- Links a robot's shoulder drive to its elbow drive, 505 mm above. 300 a year.
- Datum: shoulder axis; y runs along it, outward from the robot's middle.
- Shoulder drive: face at y = 66 mm, 50 mm spigot, six M12 on a 100 mm circle. Elbow drive: face at y = 82, 32 mm spigot, six M10 on 68 mm. The arm lies outside both.
- Turret reaches y = 62, elbow y = 78.
- A fixed stop, 30 mm thick, stands 140 mm below the shoulder axis, y = 62 to 89. The arm must meet it about 122° forward and 86° back.
- The arm holds the elbow's 16 mm stop pin, 30 mm forward and 365 mm up, reaching in from y = 81 to 63.
- A 25 mm conduit runs up the outside, protected.
- Peak loads: 1500 N m bending, 1225 N m twist.

Twist settles the section: a closed box, 144 mm wide and 36 mm deep at its shallowest, with walls of about 9 mm. Away from the core's hatch, each peak load by itself stresses it to only about 20 MPa, so what the walls buy is stiffness. Outside the box, a 29 mm deep channel takes the conduit.

I cast it in sand, in ductile iron, which stands the blows at the stops better than grey iron. The core hangs in a 48 × 84 mm hatch on the inner side and stands on two 30 mm pegs, whose holes stay open.

The front flank lies 104 mm ahead of the shoulder axis. With half the stop's thickness that makes 119 mm, and on a 140 mm radius the two meet at 122°. Going back, a cast striker behind the hub does it. A solid post in the box backs the elbow's stop pin.

Both joint faces point the same way, so they are milled in one set-up and come out parallel.

The part in build123d (millimetres):

```python
"""Lower arm."""

import math
from functools import cache
from typing import NamedTuple
from build123d import *

ARM_LENGTH = 505
X, Y, Z = Vector(1, 0, 0), Vector(0, 1, 0), Vector(0, 0, 1)
UP, DOWN = (Align.CENTER, Align.CENTER, Align.MIN), (Align.CENTER, Align.CENTER, Align.MAX)
DRAFT = 1.5
STOCK = 3
LEAD_IN = 0.5
ZERO_PIN = 5  # at zero, a pin passes a pair of holes across each joint; J4 and J6 take a gauge with two pins
NIP = 0.01
THIN_SHEET = 1.9
SHEET = 3.04
PITCH = {3: 0.5, 4: 0.7, 5: 0.8, 6: 1, 8: 1.25, 10: 1.5, 12: 1.75}
FINE_PITCH, FINEST_PITCH = 1.5, 1  # collared plugs, glands and the user socket; taper plugs and motor plugs
CLEARANCE = {3: 3.4, 4: 4.5, 5: 5.5, 6: 6.6, 8: 9, 10: 11, 12: 13.5, 16: 18}
COUNTERBORE = {3: 6.5, 4: 8.2, 5: 10.2, 6: 11.5, 8: 15, 10: 17.5, 12: 20, 16: 32}
SPOT_FACE = {10: 27, 12: 20, 16: 25}


class Bolts(NamedTuple):
    """Like screws on one link. Their heads or washers bear at points and look along out; sink is the counterbore, depth the tapped hole."""
    link: str
    points: list
    out: Vector
    size: int
    length: int
    grip: float
    sink: float = 0
    kind: str = "Screw"
    body: str = ""
    depth: float = 0
    washer: str = ""


class Bore(NamedTuple):
    """Steps (diameter, depth) down from a mouth."""
    mouth: Plane
    steps: list
    lead_in: bool = True


class Pins(NamedTuple):
    """Reamed holes; their mouths lie at points and look along out."""
    points: list
    out: Vector
    size: float
    depth: float


class Facing(NamedTuple):
    """A machined flat: what stands on plane inside corners is cut away, up to height."""
    plane: Plane
    corners: list
    height: float = 12


class Stop(NamedTuple):
    """A hardened pin; the part that stands out wears a buffer sleeve."""
    pin: int
    length: int
    sleeve: int
    proud: int


class Reducer(NamedTuple):
    """Heights count from the seat of the case's flange toward the output."""
    outer: int
    flange: int
    circle: int
    body: int
    below: float
    output: int
    height: int
    pilot: int


def plane(origin, normal, x_dir=None):
    x_dir = x_dir or (Y if abs(normal.X) > 0.9 else X)
    return Plane(origin, x_dir - normal * x_dir.dot(normal), normal)


def polar(radius, angle):
    return radius * math.cos(math.radians(angle)), radius * math.sin(math.radians(angle))


def spots(on, points, height=0):
    return [on.from_local_coords((x, y, height)) for x, y in points]


def ring(on, circle, count, height=0, start=None):
    start = 180 / count if start is None else start
    return spots(on, [polar(circle / 2, start + 360 * k / count) for k in range(count)], height)


def grid(xs, ys):
    return [(x, y) for x in xs for y in ys]


def rect(x0, x1, y0, y1, radius=0):
    return [(x0, y0, radius), (x1, y0, radius), (x1, y1, radius), (x0, y1, radius)]


def square(side, radius=0):
    return rect(-side / 2, side / 2, -side / 2, side / 2, radius)


def stop_seat(at, out, stop):
    return Pins([Vector(at)], out, stop.pin - 2 * NIP, stop.length - stop.proud)


J2_UNIT = Reducer(190, 22, 175, 160, 8, 136, 44, 50)
J3_UNIT = Reducer(133, 20, 123, 113, 8, 94, 40, 32)
J3_STOP = Stop(16, 40, 25, 18)
CLIP_BAND, CLIP_REACH = 1.4, 20.5
J2_ZERO = Vector(18, 0, 103)  # from the axis
ARM_FRONT, ARM_BACK, ARM_HUB, ARM_TOP, ARM_WALL = -104, 40, 109, 76, 9
ARM_INNER, ARM_OUTER, ARM_STEP = 85, 150, 188
ARM_SIDE = [(118, -130), (118, 70), (ARM_OUTER + STOCK, 150), (ARM_OUTER + STOCK, 380), (120, 450), (120, 600), (170, 600), (170, -130)]
ARM_RAMP = [(60, -130), (90, -130), (90, ARM_STEP + 22), (60, ARM_STEP - 10)]
ARM_FLOOR, ARM_BOX = 121, (68, 442)
ARM_CORE_HOLES, ARM_CORE_HOLE = [(-32, 122), (-32, 406)], 30
ARM_LEDGE, ARM_TAB = rect(-62, ARM_BACK - 2, 349, 381, 4), rect(-97, -89, 88, 115, 3)
ARM_STRIKER = [(90, 6), (148, 6, 5), (148, 26, 8), (90, 50)]  # meets the J2 stop going back; the front flank meets it going forward
ARM_ROOT, ARM_HEAD = plane((0, 22 + J2_UNIT.height, 0), -Y), plane((0, 82, ARM_LENGTH), -Y)
ARM_MIDDLE = (ARM_FRONT + ARM_BACK) / 2
ARM_COVER, ARM_PANEL = plane((ARM_MIDDLE, ARM_OUTER, 265), Y), plane((ARM_MIDDLE + 4, 83, 270), -Y)
ARM_PANEL_OUTLINE = rect(-42, 42, -60, 60, 4)
ARM_WINDOW = rect(-24, 24, -42, 42, 10)
ARM_ROOT_BORE, ARM_HEAD_BORE = Bore(ARM_ROOT, [(J2_UNIT.pilot, 5)]), Bore(ARM_HEAD, [(J3_UNIT.pilot, 5)])
ARM_ROOT_FACE, ARM_HEAD_FACE = Facing(ARM_ROOT, square(170)), Facing(ARM_HEAD, square(130))
ARM_PANEL_FACE, ARM_COVER_FACE = Facing(ARM_PANEL, rect(-52, 52, -65, 68, 8), 5), Facing(ARM_COVER, square(300))
ARM_STUDS = Bolts("arm", spots(ARM_PANEL, grid((-13, 13), (-30, 30)), ARM_PANEL.origin.Y - ARM_FLOOR), Y, 8, 0, ARM_WALL)  # tooling holes
ARM_ROOT_BOLTS = Bolts("arm", ring(ARM_ROOT, 100, 6, -18), Y, 12, 35, 18, 5)
ARM_HEAD_BOLTS = Bolts("arm", ring(ARM_HEAD, 68, 6, -16), Y, 10, 30, 16, 5)
ARM_COVER_BOLTS = Bolts("arm", spots(ARM_COVER, grid((-61, 61), (-100, 0, 100)), SHEET), Y, 4, 10, SHEET, kind="Button screw")
ARM_PANEL_BOLTS = Bolts("arm", spots(ARM_PANEL, grid((-34, 34), (-52, 52)), THIN_SHEET), -Y, 4, 10, THIN_SHEET, kind="Button screw", depth=12)
J3_STOP_SEAT = stop_seat((-30, ARM_INNER - 4, 365), -Y, J3_STOP)
J3_PORTS = Bolts("arm", spots(ARM_HEAD, [(0, 0), (-34, 0)], -18), Y, 10, 8, 0, kind="Port plug", depth=21)  # grease goes in and out through the carrier
J3_ZERO = Vector(0, 0, -80)  # from the axis
ARM_ZEROS = Pins([J2_ZERO + Y * ARM_FLOOR, J3_ZERO + (0, ARM_FLOOR, ARM_LENGTH)], Y, ZERO_PIN, 54)
CLIPS = [plane((ARM_MIDDLE, ARM_FLOOR + 0.5, z), Y) for z in (205, 335)]
CLIP_FACES = [Facing(c, rect(CLIP_REACH - 13, CLIP_REACH + 13, -13, 13, 9), 5) for c in CLIPS]
CLIP_BOLTS = Bolts("arm", [p for c in CLIPS for p in spots(c, [(CLIP_REACH, 0)], 2 * CLIP_BAND)], Y, 5, 12, 2 * CLIP_BAND, washer="Washer M5")
GAUGE_HOLES = Bolts("arm", [Vector(-78, 69, 106), Vector(-68, 69, 122), Vector(-56, 69, 110)], -Y, 5, 4, 0)  # for a dial gauge's bracket


def outline(corners, inset=0):
    """A face through corners (x, y) or (x, y, radius). inset moves the sides of an anticlockwise outline inward."""
    points, bends = [Vector(*c[:2]) for c in corners], []
    for k, corner in enumerate(corners):
        a, b = (points[k - 1] - points[k]).normalized(), (points[(k + 1) % len(points)] - points[k]).normalized()
        point = points[k] + (a + b) * (inset / b.cross(a).Z if inset else 0)
        radius, half = corner[2] if len(corner) > 2 else 0, math.acos(max(a.dot(b), -1)) / 2
        if radius:
            crown = point + (a + b).normalized() * (radius / math.sin(half) - radius)
            bends.append([point + a * radius / math.tan(half), crown, point + b * radius / math.tan(half)])
        else:
            bends.append([point])
    edges = []
    for bend, after in zip(bends, bends[1:] + bends[:1]):
        edges += [Edge.make_three_point_arc(*bend)] if len(bend) > 1 else []
        edges.append(Edge.make_line(bend[-1], after[0]))
    face = Face(Wire(edges))
    return face if face.normal_at().Z > 0 else -face


def disc(radius, x=0, y=0):
    return Face(Wire.make_circle(radius, Plane((x, y, 0))))


def prism(on, face, height):
    return Solid.extrude(face, Z * height).moved(on.location)


def drafted(on, face, height, edge=0):
    """A cast boss or pocket that narrows away from on, to either side, with its far edge rounded."""
    solid = Solid.extrude_taper(face, Z * abs(height), DRAFT)
    if edge:
        solid = solid.fillet(edge, solid.faces().sort_by(Axis.Z)[-1].edges())
    return (solid if height > 0 else solid.mirror(Plane.XY)).moved(on.location)


def spun(on, corners):
    """Corners (radius, height) revolved about the normal of on."""
    return Solid.revolve(outline(corners).moved(Plane.XZ.location), 360, Axis.Z).moved(on.location)


def cut(*solids):
    for solid in solids:
        add(solid, mode=Mode.SUBTRACT)


def face_off(*facings):
    cut(*(prism(f.plane, outline(f.corners), f.height) for f in facings))


def bore_out(*bores):
    for mouth, steps, lead_in in bores:
        corners, top = [(0, 0)], 0
        for diameter, depth in steps:
            corners += [(diameter / 2 + LEAD_IN, -top), (diameter / 2, -top - LEAD_IN)] if lead_in else [(diameter / 2, -top)]
            corners.append((diameter / 2, -depth))
            top = depth
        cut(spun(mouth, corners + [(0, -top)]))


def seats(bolts, frame=Plane.XY, height=0):
    """Where the heads or washers bear, for a piece that is built on frame."""
    return [frame.location.inverse() * plane(p, bolts.out).offset(height).location for p in bolts.points]


def pitch_of(bolts):
    return {"Grease plug": FINE_PITCH, "User socket": FINE_PITCH, "Lead gland": FINE_PITCH, "Port plug": FINEST_PITCH}.get(bolts.kind) or PITCH[bolts.size]


def tapped_depth(bolts):
    return bolts.depth or math.ceil(bolts.length - bolts.grip + 3.2 * pitch_of(bolts))


def tap(*patterns, frame=Plane.XY):
    for bolts in patterns:
        with Locations(*seats(bolts, frame, -bolts.grip)):
            Cylinder(bolts.size / 2, tapped_depth(bolts), align=DOWN, mode=Mode.SUBTRACT)
        if bolts.sink and not bolts.grip:
            spot_face(bolts, SPOT_FACE[bolts.size], bolts.sink, frame)


def spot_face(bolts, diameter, height, frame=Plane.XY):
    with Locations(*seats(bolts, frame)):
        Cylinder(diameter / 2, height, align=UP, mode=Mode.SUBTRACT)


def drill(*patterns, frame=Plane.XY):
    for bolts in patterns:
        with Locations(*seats(bolts, frame)):
            Cylinder(CLEARANCE[bolts.size] / 2, bolts.grip, align=DOWN, mode=Mode.SUBTRACT)
        if bolts.sink:
            spot_face(bolts, COUNTERBORE[bolts.size], bolts.sink, frame)


def ream(*patterns, frame=Plane.XY):
    for pins in patterns:
        with Locations(*seats(pins, frame)):
            Cylinder(pins.size / 2, pins.depth, align=DOWN, mode=Mode.SUBTRACT)


def arm_outline(inset=0, top=None):
    """The bowed outline of the arm; with top, only the thick part below that height."""
    front, back = ARM_FRONT + inset, ARM_BACK - inset
    with BuildSketch() as shape:
        Circle(ARM_HUB - inset)
        if top:
            add(outline(rect(front, back, 0, top, 8)))
        else:
            add(outline([(front, 0), (back, 0), (back, ARM_LENGTH), (6 - ARM_TOP + inset, ARM_LENGTH + 14), (front, ARM_LENGTH - 120, 200)]))
            with Locations((0, ARM_LENGTH)):
                Circle(ARM_TOP - inset)
        fillet([v for v in shape.vertices() if 10 < v.Y < ARM_HUB or not top and abs(v.X - back) < 0.01], 45 + inset)
    return shape.face()


@cache
def arm_casting():
    inner, floor, outer = (Plane.XZ.offset(-y) for y in (ARM_INNER, ARM_FLOOR, ARM_OUTER + 6))
    with BuildPart() as arm:
        add(drafted(inner, arm_outline(), ARM_INNER - ARM_OUTER - 5))
        ramp = prism(Plane.YZ.offset(-130), outline(ARM_RAMP), 260)
        add(drafted(inner, arm_outline(), 16, 4) & ramp)
        add([drafted(inner, outline(ARM_STRIKER), -22), drafted(inner, outline(ARM_STRIKER), 14)])
        cut(drafted(outer, arm_outline(ARM_WALL + 2), ARM_OUTER + 6 - ARM_FLOOR, 6))  # channel
        for p in ARM_COVER_BOLTS.points:
            add(drafted(floor.offset(2), disc(8.5, p.X, p.Z), -40))
        for clip in CLIPS:
            add(drafted(clip.offset(-2), disc(8, CLIP_REACH), 2 + STOCK))
        cut(prism(Plane.YZ.offset(-130), outline(ARM_SIDE), 260))
        root_well = (disc(ARM_HUB - ARM_WALL - 2) & outline(rect(-120, 120, -120, ARM_BOX[0]))).face()
        cut(drafted(floor, root_well.fillet_2d(16, root_well.vertices().group_by(Axis.Y)[-1]), 35, 5))  # wells for the bolts
        cut(drafted(floor, disc(ARM_LENGTH - ARM_BOX[1], 0, ARM_LENGTH), 21, 5))
        add(drafted(ARM_ROOT.offset(-5), disc(72), 5 + STOCK))
        add(drafted(ARM_HEAD.offset(-3), disc(52), 3 + STOCK))
        add(drafted(ARM_PANEL.offset(-2), outline(ARM_PANEL_OUTLINE, -1), 4))
        add([drafted(inner, outline(ARM_LEDGE), 4, 2), drafted(inner, outline(ARM_TAB), 18.5, 2)])
    return arm.part


@cache
def arm_room():
    wall = Plane.XZ.offset(ARM_WALL - ARM_FLOOR)
    front, back, low, high = ARM_FRONT + ARM_WALL, ARM_BACK - ARM_WALL, ARM_BOX[0] + ARM_WALL, ARM_BOX[1] - ARM_WALL
    with BuildPart() as room:
        add(drafted(wall, outline([(front, low, 10), (back, low, 10), (back, high, 10), (front + 12, high, 10), (front, ARM_LENGTH - 120, 190)]), 19, 4))
        add(drafted(wall, outline(rect(front - 1, back + 1, low - 1, ARM_STEP - 4, 10)), 34, 5))
        cut(prism(wall, disc(J3_STOP.pin, J3_STOP_SEAT.points[0].X, J3_STOP_SEAT.points[0].Z), 30))  # post for the stop pin
        extrude(ARM_PANEL.offset(-12) * outline(ARM_WINDOW), 20)
        add([prism(wall, disc(ARM_CORE_HOLE / 2, *at), -ARM_WALL - 4) for at in ARM_CORE_HOLES])
    return room.part


with BuildPart() as arm:
    add(arm_casting())
    cut(arm_room())
    face_off(ARM_ROOT_FACE, ARM_HEAD_FACE, ARM_PANEL_FACE, ARM_COVER_FACE, *CLIP_FACES)
    bore_out(ARM_ROOT_BORE, ARM_HEAD_BORE)
    drill(ARM_ROOT_BOLTS, ARM_HEAD_BOLTS, ARM_STUDS)
    tap(ARM_COVER_BOLTS, GAUGE_HOLES, ARM_PANEL_BOLTS, CLIP_BOLTS, J3_PORTS)
    ream(J3_STOP_SEAT, ARM_ZEROS)

result = arm.part
```
